- Job: one of the two tracks on which roller carriages run along a gantry's base beam.
- Beam: aluminium, 447 mm long, with a seat for an 8 mm rod. It grips the rod all along, except for the last 5 mm at each end.
- Rollers: grooved for an 8 mm rod, up to 100 N each, at 500 mm/s.
- End housings: one butts on each end face of the beam. Measured outward from that face, it has an 8.1 mm hole, 3 mm deep, in line with the rod. The rod has to locate the housing there.
- Screws: an M4 screw comes through each housing on the rod's axis and reaches 12 mm inward past the beam's end face. The rod has to hold it.
- Surroundings: dry workshop, light dust, touched by hand.
- Quantity: 320 a year.

The rod is a hard running surface and also a tie bar between two housings. Ground, hardened 8 mm shafting with a chrome surface suits the rollers and handling. Only its skin is hard, so the core can still be drilled and tapped after sawing.

Length is 447 + 2 × 2.7 = 452.4 mm, so each end reaches 2.7 mm into the 3 mm locating hole, with 0.1 mm of play on the diameter. A 0.4 mm chamfer leads it in. The last 0.3 mm of each hole stays free. A 453 mm rod fills both holes and has no play lengthwise: if it is 0.1 mm too long, or sits 0.1 mm off centre, it bottoms in a hole and holds that housing off the beam.

The screw reaches 12 mm past the beam's face, which is 14.7 mm into the rod. I thread M4 17 mm deep, so the screw pulls the housing tight before it runs out of thread. The drill goes three pitches further for the tap.

The seat backs the rod wherever rollers run, so 100 N does not bend it and the diameter can stay at what the rollers need.

The model, in FreeCAD:

```python
"""Base rod."""

import FreeCAD as App
import Part
from FreeCAD import Vector

base_length = 447
pitch_of = {3: 0.5, 4: 0.7, 5: 0.8}
lead_in = 0.4
rod_d = 8
end_thread = 14
rod_pilot = 3
rod_end_play = 0.3  # free in each locating hole, so that the housings butt on the beam


def drill(shape, places, d, depth):
    """Holes that go down from each place."""
    for origin, normal in places:
        shape = shape.cut(Part.makeCylinder(d / 2, depth, origin, -normal))
    return shape


def tap(shape, places, d, depth):
    """Tapped holes, drilled three pitches deeper than the thread."""
    shape = drill(shape, places, d, depth)
    return drill(shape, places, d - pitch_of[d], depth + 3 * pitch_of[d])


length = base_length
half = length / 2 + rod_pilot - rod_end_play

rod = Part.makeCylinder(rod_d / 2, 2 * half, Vector(0, 0, -half))
rod = rod.makeChamfer(lead_in, [e for e in rod.Edges if isinstance(e.Curve, Part.Circle)])
rod = tap(rod, [(Vector(0, 0, end * half), Vector(0, 0, end)) for end in (-1, 1)], 4, end_thread + rod_pilot)

result = rod
Part.show(result)
```
